A load cell hangs from the hollow rod of a food-testing press through this connector. Datum is the rod's lower face. Above it the rod has an M14 × 1 internal thread 16 mm deep; below it an 8 mm thick jam nut, 22 mm across flats, locks against the rod. The cell's top face is 24 mm in diameter, with an M6 stud 8 mm long, and should sit no more than 15 mm below the datum. The cell's cable must point to the rear after tightening, so the connector is set by angle and held there while the nut is locked, without twisting the cell. Force is up to 260 N in either direction. Splashes and wiping are normal. Plan for 200 pieces yearly.

Setting the cable's direction means the thread cannot simply be screwed to a shoulder; it stops at any angle and the jam nut holds it. The piece is therefore a long stud with a small head, turned from 303 stainless, which cuts easily and stands wiping.

It is 27 mm long: 14 mm in the rod and 13 mm below it. The lower part holds the 8 mm nut, a 1 mm gap and a 4 mm head. The 17 mm head has flats 14 mm across over its full height, so a thin spanner takes the locking torque instead of the cell. A relief of 12.5 mm diameter, 2 mm wide, lets the thread run out before the head.

The M6 thread is 10 mm deep for the 8 mm stud, so the cell seats on its face. At the relief, outside that thread, about 94 mm² remains: 260 N gives under 3 N/mm².

The model, in OpenSCAD:

```openscad
// Rod end. Screwed into the rod until the cell's lead points to the rear, then held by its flats while the jam nut is locked.
// z = 0 is the head's lower face, where the cell seats; the rod's lower face is at z = 13.

$fn = 96;

PITCH = [[2, 0.4], [2.5, 0.45], [3, 0.5], [4, 0.7], [5, 0.8], [6, 1]];
END_D = 14;
END_L = 27;
END_NECK = 12.5;
END_HEAD_D = 17;
END_HEAD_L = 4;
END_FLATS = 14;
STUD_D = 6;
STUD_TAP = 10;
RELIEF_W = 2;
THREAD_LEAD = 0.7;  // chamfer at the start of an outside thread
eps = 0.01;

// A turned piece from [diameter, z] pairs.
module turned(points) {
    rotate_extrude()
        polygon([for (p = points) [p[0] / 2, p[1]]]);
}

// How deep the tap drill's full diameter goes.
function drill_depth(d, tap_depth) = tap_depth + 1.6 * lookup(d, PITCH);

// The room of a blind tapped hole that enters along -z.
module tapped(d, depth) {
    core = d - lookup(d, PITCH);
    drilled = drill_depth(d, depth);
    turned([[0, eps], [d, eps], [d, -depth], [core, -depth], [core, -drilled], [0, -drilled - 0.3 * core]]);
}

module end(edge = THREAD_LEAD, neck = END_NECK) {
    difference() {
        turned([[0, 0], [END_HEAD_D, 0], [END_HEAD_D, END_HEAD_L], [neck, END_HEAD_L],
                [neck, END_HEAD_L + RELIEF_W], [END_D, END_HEAD_L + RELIEF_W],
                [END_D, END_L - edge], [END_D - 2 * edge, END_L], [0, END_L]]);
        rotate([180, 0, 0])
            tapped(STUD_D, STUD_TAP);
        for (a = [0, 180])
            rotate([0, 0, a])
                translate([END_FLATS / 2, -END_HEAD_D / 2, -eps])
                    cube([END_HEAD_D, END_HEAD_D, END_HEAD_L + 2 * eps]);
    }
}

end();
```
